On the right side of a toy robot, a steel shaft inside the housing has to turn a cam outside it at 40 rpm, and this coupler joins the two and serves as the shaft's bearing. Outward from the shaft's shoulder at 0, the shaft ends in a 3 mm square, 5 mm long, that lacks its top rear corner, while a gear's face turns at −0.2 mm; the ABS housing's inner face is at 4.3 mm, with a bore of 8.6 mm through to 7.4 mm, and must stop the shaft from drifting outward. The cam's socket runs from 7.9 to 14.9 mm, 7.2 mm round with flats 2.4 mm above and 3 mm ahead of the axis, and has a window below, 5 mm wide at 12.05 to 13.4 mm, to be held by; a child pushes it on, a held cam puts 0.35 N m through, and 50,000 are needed a year.

Acetal is the natural bearing against ABS at 40 rpm, and it is springy enough to carry the cam's catch, so one moulding does everything.

Inside the housing a 7 mm hub takes the shaft in a square socket, 0.02 mm tight a side and with one corner filled, so that it presses on at one angle. A flange 10.8 mm across and 1.2 mm thick stops 0.2 mm short of the wall and takes the outward thrust. The journal is 8.4 mm, which leaves 0.1 mm a side.

The outer end is 7 mm round with flats at 2.3 and 2.9 mm. They let the cam on in one position, and because they differ, the mirrored cam of the left side does not go on at all. Below them a tongue 1.7 mm thick bends into a 0.75 mm slot while its barb passes the socket, then drops into the window. The end stops 0.7 mm short of the socket's floor, so that a proud gate mark cannot keep the barb from catching.

CAD program (CadQuery, mm):

```python
"""Coupler."""

from math import acos, asin, cos, pi, radians, sin, sqrt, tan
import cadquery as cq

SEAT_DRAFT = 0.55  # in bores and on plugs
WALL = 1.2
PRESS = 0.02
LEAD_IN = 0.4
FIT = 0.1  # a side, on plugs and bearings
PLAY = 0.2  # end play of gear and flange, and room to push the cam past the barb
VESTIGE = 0.5
CAM_X = 19.5
CAM_WINDOW = 1.35
CASE_X = 11.6
CASE_IN = CASE_X - WALL
PAD_X = 13.5
IDLER_X = (-5.9, -3.4, -3.4, 1.4)
SQUARE = 3
SQUARE_EDGE = 0.2
SQUARE_CORNER = 0.9
SHAFT_X = (-11.1, IDLER_X[0] - PLAY)  # right end and its shoulder
COUPLER_END, FLANGE_R, JOURNAL_R, THRUST_X, DRIVE_R, DRIVE_FLATS = 21, 5.4, 4.2, CASE_IN - PLAY, 3.5, (2.3, 2.9)
TONGUE_ROOT, TONGUE_W, TONGUE_T, TONGUE_SLOT, TONGUE_BARB, TONGUE_CATCH = 12.1, 4.6, 1.7, 0.75, 0.55, 78
TONGUE_FLOOR = TONGUE_T + TONGUE_SLOT - DRIVE_R + FIT / 2
COUPLER_TIP = COUPLER_END - PLAY - VESTIGE  # its gate stays clear of the floor of the cam's socket


def side(x):
    """The workplane across the robot at x; its axes are y and z."""
    return cq.Workplane("YZ", origin=(x, 0, 0))


def turned(section):
    """A section in x and radius, revolved about the shaft's axis."""
    return cq.Workplane("XY").polyline(section).close().revolve(360, (0, 0, 0), (1, 0, 0))


def drive_end():
    """A coupler's end. Its two unlike flats take a cam in one position only, and not the cam of the other side"""
    top, ahead = DRIVE_FLATS
    half_top, half_ahead = sqrt(DRIVE_R**2 - top**2), sqrt(DRIVE_R**2 - ahead**2)
    middle = (pi - asin(top / DRIVE_R) + acos(-ahead / DRIVE_R)) / 2
    return (
        side(PAD_X)
        .moveTo(half_top, top)
        .lineTo(-half_top, top)
        .threePointArc((DRIVE_R * cos(middle), DRIVE_R * sin(middle)), (-ahead, half_ahead))
        .lineTo(-ahead, -half_ahead)
        .threePointArc((0, -DRIVE_R), (half_top, top))
        .close()
        .extrude(COUPLER_TIP - PAD_X)
        .faces(">X")
        .edges()
        .chamfer(LEAD_IN)
    )


def square_corners(grow=0):
    """The section of the cam shaft's ends: a square that lacks one corner, so that each coupler goes on in one position only."""
    half = SQUARE / 2 + grow
    edge, key = half - SQUARE_EDGE, half - SQUARE_CORNER
    return [(-half, -edge), (-edge, -half), (edge, -half), (half, -edge), (half, key), (key, half), (-edge, half), (-half, edge)]


def shaft_socket(mouth, floor):
    """The press seat for one end of the cam shaft, with its lead-in."""
    lead_in = (
        side(mouth)
        .polyline(square_corners(0.3))
        .close()
        .workplane(offset=LEAD_IN)
        .polyline(square_corners(-PRESS))
        .close()
        .loft(ruled=True)
    )
    seat = side(mouth).polyline(square_corners(-PRESS)).close().extrude(floor - mouth)
    return lead_in.union(seat)


def coupler_tongue():
    """It snaps into the cam's window at a push of 25 N, and lets go at a pull of about 50 N."""
    back, crest, catch = DRIVE_R - FIT / 2, DRIVE_R + FIT + TONGUE_BARB, CAM_X - CAM_WINDOW
    edge = catch + (crest - back) / tan(radians(TONGUE_CATCH))
    section = [(TONGUE_ROOT, 0), (CAM_X - FIT / 2, 0), (CAM_X - FIT / 2, back), (edge + 0.15, crest), (edge, crest), (catch, back), (TONGUE_ROOT, back)]
    strip = cq.Workplane("XY", origin=(0, 0, -2 * back)).box(
        CAM_X, TONGUE_W, back + TONGUE_T, centered=(False, True, False)
    )
    return turned(section).intersect(strip)


def coupler_body(mouth):
    """Hub, thrust flange and journal, each with its draft."""
    flange_x, journal_end = THRUST_X - WALL, PAD_X + 0.3
    hub_draft, flange_draft, seat_draft = tan(radians(1)), tan(radians(1)), tan(radians(SEAT_DRAFT))
    journal_tip = JOURNAL_R - (journal_end - THRUST_X) * seat_draft
    return turned([
        (mouth, 0),
        (mouth, DRIVE_R),
        (flange_x, DRIVE_R + (flange_x - mouth) * hub_draft),
        (flange_x, FLANGE_R),
        (THRUST_X, FLANGE_R - WALL * flange_draft),
        (THRUST_X, JOURNAL_R),
        (journal_end - 0.2, journal_tip + 0.2 * seat_draft),
        (journal_end, journal_tip - 0.2),
        (journal_end, 0),
    ])


def make_coupler():
    """The right end of the cam shaft: hub, thrust flange, journal and keyed end.
    Drawn for the left side, then mirrored. Origin: the shaft's axis in the robot's middle, with y to the back and z up.
    The shaft's shoulder, the brief's 0, lies at x = -6.1, and outward is -x."""
    floor, mouth = -SHAFT_X[0] + FIT, -SHAFT_X[1]
    tongue_room = cq.Workplane("XY", origin=(TONGUE_ROOT, 0, -FLANGE_R)).box(
        COUPLER_END, 2 * FLANGE_R, FLANGE_R + TONGUE_FLOOR, centered=(False, True, False)
    )
    return (
        coupler_body(mouth)
        .union(drive_end())
        .cut(tongue_room)
        .union(coupler_tongue())
        .cut(shaft_socket(mouth, floor))
        .mirror("YZ")
    )


result = make_coupler()
```
